- The part stands on a concrete floor and carries a palletizing arm's swivel. Datum: floor and swivel axis.
- Swivel reducer: output face at z 180, pilot 100 mm, nine M16 threads on a 276 mm circle; screws enter from below.
- Harness: a 55 mm bundle circles inside at 224 mm radius, above a bottom cover with twelve M6 screws on a 538 mm circle.
- Cable tube: its flange hangs under the reducer's seat on four M6 screws, 118 mm circle, and seals with an O-ring at the lower edge of the pilot's bore.
- Grease drain: G1/4 elbow, screwed in from below, 104 mm from the axis.
- Gauge pin for the swivel's zero, 10 mm: upright at x −157, y 212.
- Anchors: eight bonded M20 rods, which stand up to z 60.
- Connector panel, 424 × 120 mm: upright at y 370, centred at z 102. It must come out 200 mm along y, with the harness's clamp behind it, to change the battery cell or the harness.
- Stop dog, foot 140 × 63.5 × 14.5 mm: slides ±52 mm along x at y 305, on z 158, with a 20 mm pad at each end; two keepers with four M12 screws each hold it down; takes 26 kN at the drive's peak, and 72 kN in a crash at full speed.
- Stop peg, 42 mm thick, at y −305: must drop 80 mm from z 188 for renewal.
- Loads: 22 kN m tipping, 7.8 kN m about the axis, and 22 kN m about it in a crash.
- Footprint within 0.8 × 1.1 m. Indoors, IP54.
- 300 a year.

The harness needs a wide, closed room under a stiff seat, so the base is a dome, sand-cast in ductile iron round one core. It is 600 mm across with 15 mm walls that run down to the floor. The ceiling under the reducer is 38 mm thick.

The foot, 700 × 940 mm, stands on four pads and the dome's rim, so the rest of its underside stays as cast. Each pad has two 22 mm anchor holes. At 22 kN m the anchors at x ±280 pull with 22,000,000 × 280 / 563,600 = 11 kN each, tipping across the foot's 700 mm width. Those at x ±250 pull with 9.8 kN then, and with 8.0 kN in tipping lengthwise, so toward a corner one pulls with √(9.8² + 8.0²) = 13 kN, the most of all. A crash pushes an anchor sideways with 22,000,000 × 497 / 1,739,000 = 6 kN at most.

The panel closes a 380 × 80 mm window in a box at the side. On top of this box a raised pad has a channel 284 × 64 × 15 mm for the dog and its two pads. A crash presses on the channel's end with 72,000 / (44 × 14) = 117 MPa, where ductile iron yields at about 250. Opposite, the dome is flattened at y −278, which leaves the falling peg 6 mm. A ledge 12 mm thick carries the bottom cover clear of the floor.

The panel is drawn straight out between the anchors. Its lower edge is at z 42, and rods at x ±190, y 410 would stand in front of it up to z 60, 18 mm too high. So four anchor holes are at x ±250, y ±430, where the nuts, 35 mm over their corners, clear the panel's ends by 250 − 17 − 212 = 21 mm. The two rods in each pad are √(30² + 100²) = 104 mm apart; bonded M20 rods need about 100. The two 16 mm dowel holes are at x 190, y −410 and x −190, y 410, 63 mm from the nearest rod. The panel passes over the second one, so the dowels end no higher than the foot's top at z 35, 7 mm below it.

The part in FreeCAD (millimetres):

```python
"""Base."""

import math
import FreeCAD as App
import Part
from FreeCAD import Vector


def polar(length, angle, origin=(0, 0)):
    return (origin[0] + length * math.cos(math.radians(angle)), origin[1] + length * math.sin(math.radians(angle)))


def bolt_circle(diameter, count, first=0):
    return [polar(diameter / 2, first + 360 * k / count) for k in range(count)]


def grid(along, across, origin=(0, 0)):
    return [(origin[0] + i * along / 2, origin[1] + j * across / 2) for i, j in ((-1, -1), (1, -1), (1, 1), (-1, 1))]


PAD_SLOPE = math.tan(math.radians(15))
LEAD_IN = 1
BLEND = 2.5  # the least fillet in a casting's inside corners
COLLAR_RECESS = (4, 2.1)
CUTTER_D = 19.05
CLAMP_HOLE = 6.8  # castings are screwed to the machine table through these
PITCH = {3: 0.5, 4: 0.7, 5: 0.8, 6: 1, 8: 1.25, 10: 1.5, 12: 1.75, 16: 2, 20: 2.5, 24: 3}
TAP_DRILL = {3: 2.5, 4: 3.3, 5: 4.2, 6: 5, 8: 6.8, 10: 8.5, 12: 10.2, 16: 14, 20: 17.5, 24: 21}
CLEARANCE = {3: 3.4, 4: 4.5, 5: 5.5, 6: 6.6, 8: 9, 10: 11, 12: 13.5, 16: 17.5, 20: 22}
FLANGE_THREAD = 14
ZERO_PIN = 10
ZERO_DEPTH = 15
DOWEL = (12, 30)
DOWEL_AT = (-100, 0)
OUT_CIRCLE, OUT_ANGLES, PILOT = 276, (-20, 0, 20), 100  # of the swivel's reducer
GREASE_WAY_R = 104
GREASE_ANGLE = 120
GREASE_WAY_AT = polar(GREASE_WAY_R, GREASE_ANGLE)
OUTPUT_HOLES = [polar(OUT_CIRCLE / 2, post + a) for post in (60, 180, 300) for a in OUT_ANGLES]

FOOT, FOOT_CORNER, FOOT_UNDER, FOOT_TOP = (700, 940), 70, 17, 35
FOOT_PAD, FOOT_PADS = (170, 170), grid(470, 730)
ANCHORS = grid(560, 660) + grid(500, 860)  # the connector panel comes out between them
ANCHOR_SEAT = 42
ANCHOR_SEAT_Z = 33
BASE_CLAMPS = grid(620, 380) + grid(160, 880)
BASE_DOWELS, BASE_DOWEL = grid(380, 820)[1::2], 16  # H7, for two dowels that find its place again; they end no higher than the foot's top, since the panel passes over one
DOME_R, DOME_TOP, DOME_ROUND, DOME_WALL = 300, 172, 45, 15  # its wall runs on down to the floor
LEDGE_R, LEDGE_UNDER, LEDGE_TOP, LEDGE_SEAT, LEDGE_SEAT_Z = 258, 11, 26, 564, 14  # carries the bottom cover, clear of the floor
BOTTOM_HOLES = bolt_circle(538, 12, 15)
BASE_SEAT, BASE_SEAT_Z, BASE_CEILING, BASE_CEILING_Z = 360, 180, 330, 142
BOX_WIDTH, BOX_END, BOX_TOP = 450, 370, 168
BOX_WINDOW, BOX_WINDOW_CORNER, BOX_WINDOW_Z = (380, 80), 15, 102
PANEL_HOLES = [(x, y) for x in (-202, -70, 70, 202) for y in (-50, 50)]
TUBE_HOLES = bolt_circle(118, 4, 45)
TUBE_O_RING_ROOM, BASE_EARTH = 2.8, (0, 96)  # the chamfer that squeezes the tube flange's O-ring; the casting's own earth screw
DRAIN_THREAD = 13
PEG_X = 305
DOME_FLAT, DOME_FLAT_Z = 278, 92  # at the swivel's zero the dome is flattened, so that the peg can be let down out of its socket
DOG_AT, DOG_SEAT, DOG_PAD = (0, PEG_X), 173, (350, 126)
DOG_FOOT = (140, 63.5, 14.5)
DOG_PLAY = 0.5
DOG_TRAVEL = 52
STOP_PAD = (20, 44, 14)
CHANNEL = (DOG_FOOT[0] + 2 * (DOG_TRAVEL + STOP_PAD[0]), DOG_FOOT[1] + DOG_PLAY, DOG_FOOT[2] + DOG_PLAY)
KEEPER_Y = 41.5
KEEPER_HOLES = [(x, 3) for x in (-135, -45, 45, 135)]
KEEPER_SCREWS = [(x, DOG_AT[1] + side * (KEEPER_Y + y)) for side in (-1, 1) for x, y in KEEPER_HOLES]
MOTOR_ANGLE = 242
TURRET_ZERO = polar(264, MOTOR_ANGLE - 25.5)
BASE_ZERO, BASE_ZERO_BOSS = (TURRET_ZERO[1], -TURRET_ZERO[0]), 34
PORT = 13.16
PORT_DRILL = 11.8


def cornered(corners):
    """A polygon of corners (x, y, fillet radius)."""
    bends = []
    for k, (x, y, radius) in enumerate(corners):
        corner = Vector(x, y, 0)
        before = Vector(*corners[k - 1][:2], 0) - corner
        after = Vector(*corners[(k + 1) % len(corners)][:2], 0) - corner
        before.normalize()
        after.normalize()
        half = before.getAngle(after) / 2
        inward = before + after
        inward.normalize()
        reach = radius / math.tan(half)
        bends.append((corner + before * reach, corner + inward * (radius / math.sin(half) - radius), corner + after * reach))
    edges = []
    for k, (start, middle, end) in enumerate(bends):
        if corners[k][2]:
            edges.append(Part.Arc(start, middle, end).toShape())
        edges.append(Part.LineSegment(end, bends[(k + 1) % len(bends)][0]).toShape())
    return Part.Face(Part.Wire(edges))


def rounded(size, radius, at=(0, 0), z=0):
    """The outline of a rectangle with round corners."""
    centres = grid(size[0] - 2 * radius, size[1] - 2 * radius, at)
    edges = []
    for k, centre in enumerate(centres):
        first = 180 + 90 * k
        end = polar(radius, first + 90, centre)
        after = polar(radius, first + 90, centres[(k + 1) % 4])
        turn = first % 360
        edges.append(Part.makeCircle(radius, Vector(*centre, z), Vector(0, 0, 1), turn, turn + 90))
        edges.append(Part.makeLine(Vector(*end, z), Vector(*after, z)))
    return Part.Wire(edges)


def tapered(size, radius, start, end, draft, at=(0, 0)):
    """A rounded block from z = start, narrowing by the draft on its way to z = end."""
    inset = abs(end - start) * math.tan(math.radians(draft))
    small = (size[0] - 2 * inset, size[1] - 2 * inset)
    return Part.makeLoft([rounded(size, radius, at, start), rounded(small, radius - inset, at, end)], True, True)


def edges_at(shape, z):
    """The edges that lie at height z."""
    return [e for e in shape.Edges if all(abs(v.Z - z) < 1e-4 for v in e.Vertexes)]


def within(edges, x, y):
    """Those of the edges whose centres are no further out than x and y."""
    return [e for e in edges if abs(e.CenterOfMass.x) < x and abs(e.CenterOfMass.y) < y]


def turned(corners):
    """A solid of revolution about z, from corners (r, z) or (r, z, fillet radius)."""
    profile = cornered([(*c, 0)[:3] for c in corners])
    profile.rotate(Vector(0, 0, 0), Vector(1, 0, 0), 90)
    return profile.revolve(Vector(0, 0, 0), Vector(0, 0, 1), 360)


def drill_depth(size, depth):
    return depth + math.ceil(3 * PITCH[size])


def at_height(points, z, up=True):
    """Places on a face at z that looks up, or down."""
    return [(Vector(x, y, z), Vector(0, 0, 1 if up else -1)) for x, y in points]


def drilled(part, places, diameter, depth):
    """Cuts flat-bottomed holes into the part."""
    return part.cut([Part.makeCylinder(diameter / 2, depth, at, normal * -1) for at, normal in places])


def through(part, points, diameter):
    return part.cut([Part.makeCylinder(diameter / 2, 1000, Vector(x, y, -500)) for x, y in points])


def spot_faced(part, places, diameter, above=20):
    return part.cut([Part.makeCylinder(diameter / 2, above, at, normal) for at, normal in places])


def tapped(part, places, size, depth):
    """Cuts blind tapped holes: the thread at its major diameter, and the tap drill's hole under it."""
    part = drilled(part, places, size, depth)
    return drilled(part, places, TAP_DRILL[size], drill_depth(size, depth))


def diamond_holes(part, places, diameter, depth):
    """Cuts H7 holes for diamond pins, with the recesses for their collars."""
    part = drilled(part, places, diameter, depth)
    return drilled(part, places, diameter + COLLAR_RECESS[0], COLLAR_RECESS[1])


def dome_flat(inset=0):
    """What the flat takes off the dome, or off the room behind its wall."""
    y, z = inset - DOME_FLAT, DOME_FLAT_Z - inset
    profile = cornered([(y + 3, 200, 0), (y - 60, 200, 0), (y - 60, z - 12, 0), (y, z, 6 + inset)])
    profile.Placement = App.Placement(Vector(-DOME_R, 0, 0), App.Rotation(Vector(1, 1, 1), 120))
    return profile.extrude(Vector(2 * DOME_R, 0, 0))


def base_room():
    inner = DOME_R - DOME_WALL
    ledge = [(inner, LEDGE_UNDER, BLEND), (LEDGE_R, LEDGE_UNDER), (LEDGE_R, LEDGE_TOP, 4), (inner - 0.5, LEDGE_TOP, 6)]
    room = turned([(0, -10), (inner + 1, -10), *ledge, (inner - 5, DOME_TOP - 18, DOME_ROUND - 15), (BASE_CEILING / 2 + 24, DOME_TOP - 18, 10), (BASE_CEILING / 2, BASE_CEILING_Z), (0, BASE_CEILING_Z)])
    return room.cut(dome_flat(DOME_WALL))


def base_duct(end=BOX_END):
    window = rounded(BOX_WINDOW, BOX_WINDOW_CORNER)
    window.rotate(Vector(0, 0, 0), Vector(1, 0, 0), 90)
    window.translate(Vector(0, end, BOX_WINDOW_Z))
    return Part.Face(window).extrude(Vector(0, 190 - end, 0))


def base_casting():
    foot = tapered(FOOT, FOOT_CORNER, FOOT_UNDER, FOOT_TOP, 3)
    foot = foot.makeFillet(6, edges_at(foot, FOOT_TOP))

    box = tapered((BOX_WIDTH, 300), 12, FOOT_TOP - 5, BOX_TOP, 2, (0, BOX_END - 130))
    box = box.makeFillet(6, edges_at(box, BOX_TOP))
    box = box.cut(Part.makeBox(600, 100, 300, Vector(-300, BOX_END, 0)))

    pads = [tapered(FOOT_PAD, 55, FOOT_UNDER, 0, 5, at) for at in FOOT_PADS]
    rim = Part.makeCone(DOME_R - FOOT_UNDER * math.tan(math.radians(5)), DOME_R, FOOT_UNDER)
    casting = foot.multiFuse([box, rim] + pads).removeSplitter()

    # the inside corners round the box, and round the pads and the rim under the foot
    pad_x, pad_y = (FOOT_PADS[2][k] + FOOT_PAD[k] / 2 for k in (0, 1))
    roots = within(edges_at(casting, FOOT_TOP), BOX_WIDTH / 2 + 1, BOX_END + 1)
    roots += within(edges_at(casting, FOOT_UNDER), pad_x + 1, pad_y + 1)
    casting = casting.makeFillet(5, roots)

    seat_root = BASE_SEAT / 2 + (BASE_SEAT_Z - DOME_TOP) * PAD_SLOPE
    dome = turned([(0, FOOT_TOP - 5), (DOME_R + 12, FOOT_TOP - 5), (DOME_R + 12, FOOT_TOP), (DOME_R, FOOT_TOP, 10), (DOME_R - 5, DOME_TOP, DOME_ROUND), (seat_root, DOME_TOP, 5), (BASE_SEAT / 2, BASE_SEAT_Z), (0, BASE_SEAT_Z)])
    dome = dome.cut(dome_flat())
    casting = casting.fuse(dome).removeSplitter()

    dog_pad = tapered(DOG_PAD, 14, BOX_TOP - 2, DOG_SEAT, 2, DOG_AT)
    height = BASE_SEAT_Z - BOX_TOP + 2
    zero_boss = Part.makeCone(BASE_ZERO_BOSS / 2, BASE_ZERO_BOSS / 2 - height * math.tan(math.radians(3)), height, Vector(*BASE_ZERO, BOX_TOP - 2))
    casting = casting.multiFuse([dog_pad, zero_boss]).removeSplitter()
    return casting.cut(base_room()).cut(base_duct(BOX_END + 1)).removeSplitter()


base = base_casting()
base = base.cut(turned([
    (0, BASE_CEILING_Z),
    (PILOT / 2 + TUBE_O_RING_ROOM, BASE_CEILING_Z),
    (PILOT / 2, BASE_CEILING_Z + TUBE_O_RING_ROOM),
    (PILOT / 2, BASE_SEAT_Z - LEAD_IN),
    (PILOT / 2 + LEAD_IN, BASE_SEAT_Z),
    (0, BASE_SEAT_Z),
]))
base = through(base, OUTPUT_HOLES, CLEARANCE[16])
base = through(base, ANCHORS, CLEARANCE[20])
base = spot_faced(base, at_height(ANCHORS, ANCHOR_SEAT_Z), ANCHOR_SEAT)
base = through(base, BASE_CLAMPS, CLAMP_HOLE)
base = tapped(base, at_height([*TUBE_HOLES, BASE_EARTH], BASE_CEILING_Z, up=False), 6, FLANGE_THREAD)
base = drilled(base, at_height([(0, 0)], 0, up=False), LEDGE_SEAT, LEDGE_SEAT_Z)
base = drilled(base, at_height(BOTTOM_HOLES, LEDGE_SEAT_Z, up=False), 6, LEDGE_TOP - LEDGE_SEAT_Z + 1)
base = through(base, BASE_DOWELS, BASE_DOWEL)
base = diamond_holes(base, at_height([DOWEL_AT], BASE_SEAT_Z), DOWEL[0], DOWEL[1] / 2 + 2)
base = drilled(base, at_height([BASE_ZERO], BASE_SEAT_Z), ZERO_PIN, ZERO_DEPTH)
base = through(base, [GREASE_WAY_AT], PORT_DRILL)
base = drilled(base, at_height([GREASE_WAY_AT], BASE_CEILING_Z, up=False), PORT, DRAIN_THREAD)
base = base.cut(Part.Face(rounded(CHANNEL[:2], CUTTER_D / 2, DOG_AT, DOG_SEAT)).extrude(Vector(0, 0, -CHANNEL[2])))
base = drilled(base, at_height(KEEPER_SCREWS, DOG_SEAT), 12, DOG_SEAT - BASE_CEILING_Z + 1)
base = tapped(base, [(Vector(x, BOX_END, BOX_WINDOW_Z + y), Vector(0, 1, 0)) for x, y in PANEL_HOLES], 6, FLANGE_THREAD)

result = base.removeSplitter()
Part.show(result)
```
